Four hundred of these a year will locate the side frames of a small tracked vehicle on its cross rods. Each frame has two, 196 mm apart, and the rods are already in the hull when the frame slides on. They have 0.21 mm of play in the hull's collars until the retaining compound there sets, with the frames in place.

Measure from the frame's middle plane. The frame is a pair of steel box tubes 20.64 wide, with a 21 mm hole through them for this part, which stays in for good. The rod is 14.29 in diameter. On each side a bogie turns on the same rod; its plastic bush has a flange 22.2 in diameter whose face stands 14.25 from the middle plane. Leave 0.25 mm of play there.

A nose-first blow can load the part with 6.5 kN across the rod. Grit and water are normal.

The boss has to join a welded frame to two rods that are already in the hull and can shift only by their play in the collars, and give the bogies a true face to run against. I turn it from S235, which welds to the tubes.

The body is 20.8 mm for the 21 mm hole. A 25.4 mm shoulder on one side stops against the tube wall, so the welder can't set it too deep. The boss is 28 mm long and ends 14 mm from the middle on both sides, which leaves the 0.25 mm of play.

Welding pulls the frame, so the blank carries stock in the bore and on both ends. Once the frame is welded, both bosses are bored to 14.4 and faced in one fixture. That leaves 0.11 mm on the rod.

Between its lead-ins the bore is 27 mm long. Under 6.5 kN the pressure in it is 6,500 / (14.4 × 27) = 17 MPa, which is low for steel.

The model, in CadQuery:

```python
"""Pivot boss, as bored and faced after welding; the blank's stock isn't drawn."""

import cadquery as cq

LEAD_IN = 0.5
HUB_STEP = 20.8
BOSS_SHOULDER = 25.4
BOSS_BORE = 14.4
BOSS_HALF = 14
BEAM_W = 20.637

result = (
    cq.Workplane("XY", origin=(0, 0, -BOSS_HALF))
    .circle(BOSS_SHOULDER / 2)
    .extrude(BOSS_HALF - BEAM_W / 2)
    .faces(">Z")
    .workplane()
    .circle(HUB_STEP / 2)
    .extrude(BEAM_W / 2 + BOSS_HALF)
    .faces(">Z")
    .workplane()
    .hole(BOSS_BORE)
    .faces("<Z or >Z")
    .edges()
    .chamfer(LEAD_IN)
)
```
